The two 1 mm polycarbonate skins of a drone's centre wing meet edge to edge at the leading edge, where there is almost no area to glue. This part backs the joint from inside. The section is NACA 4414 with a 370 mm chord, constant along the span, and the end ribs' inner faces stand 800.5 mm to each side of the centre. The 14 ribs between them are set back 1 mm from the skins as far as 10.6 mm behind the leading edge, which leaves room for a backing and its glue. Stringers begin about 24 mm behind the leading edge. The wing may pass 12 N m of twist through its skins, which warm by 30 K in the sun. We build 60 wings a year, each with one strip.

I turn the edge joint into two laps: a channel follows the inside of both skins round the nose, and each skin is bonded to it. It reaches 10 mm behind the leading edge, which gives 13 mm of lap or more along each skin and stays well clear of the stringers.

The twist hardly loads the glue. The section encloses about 13,000 mm², so 12 N m gives 12,000/(2 × 13,000) = 0.46 N/mm, or 0.04 MPa over the lap.

Polycarbonate is the natural choice, because it grows with the skins in the sun. Sheet is formed to a 0.8 mm wall and trimmed. The channel opens toward the rear, so it leaves its mould freely. Its outside lies 0.1 mm inside the skins for glue. At 1,600 mm it runs in one piece, with 0.5 mm left at each end rib.

CAD program (CadQuery, mm):

```python
"""Centre nose strip."""

import math
import cadquery as cq

BOND = 0.1  # glue line
WING_FOIL = (0.14, 0.04)  # thickness and camber: NACA 4414
SKIN = 1.0
TRAILING_EDGE = 2.2
ROOT_CHORD = 370
BREAK = 807
CENTRE_HALF = BREAK - 0.5
ROOT_RIB_T = 6
NOSE_STRIP = (10, 0.8)  # depth, wall: both skins lap on to it at the leading edge


def steps(first, last, count):
    return [first + (last - first) * k / count for k in range(count + 1)]


def foil_z(foil, chord, y, side):
    """Height of the upper (1) or lower (-1) surface at y behind the leading edge."""
    s, (thick, camber) = y / chord, foil
    half = 5 * thick * (0.2969 * math.sqrt(s) - 0.126 * s - 0.3516 * s**2 + 0.2843 * s**3 - 0.1036 * s**4)  # NACA four-digit series
    bow = camber / 0.16 * (0.8 * s - s * s) if s < 0.4 else camber / 0.36 * (0.2 + 0.8 * s - s * s)
    return chord * (bow + side * half) + side * s * min(TRAILING_EDGE / 2, chord / 150)


def foil_points(foil, chord, side, inset, last):
    """Points of one surface, from the leading edge to last, an inset inside the skin."""
    points = [(inset, 0)]
    for q in steps(0, 1, 24)[1:]:
        y = q * q * last
        along = cq.Vector(2e-3, foil_z(foil, chord, y + 1e-3, side) - foil_z(foil, chord, y - 1e-3, side)).normalized()
        points.append((y + along.y * side * inset, foil_z(foil, chord, y, side) - along.x * side * inset))
    return points


CENTRE_BAYS = CENTRE_HALF - ROOT_RIB_T - 0.5  # where stringers and nose strips end, at the break
STRIP_PLANE = cq.Plane(origin=(-CENTRE_BAYS, 0, 0), xDir=(0, 0, -1), normal=(1, 0, 0))  # a nose strip's Z points forward


def foil_body(foil, chord, inset):
    upper, lower = (foil_points(foil, chord, side, inset, 0.9 * chord) for side in (1, -1))
    parameters = list(range(25))
    return (
        cq.Workplane(STRIP_PLANE)
        .spline(upper, parameters=parameters)
        .lineTo(*lower[-1])
        .spline(lower, parameters=parameters)
        .wire()
        .extrude(2 * CENTRE_BAYS)
    )


def nose_strip(foil, chord):
    depth, wall = NOSE_STRIP
    outer, inner = (foil_body(foil, chord, SKIN + BOND + more) for more in (0, wall))
    nose = (
        cq.Workplane("XY")
        .workplane(offset=-depth)
        .box(2 * CENTRE_BAYS, 100, depth + 1, centered=(True, True, False))
    )
    return outer.intersect(nose).cut(inner)


result = nose_strip(WING_FOIL, ROOT_CHORD)
```
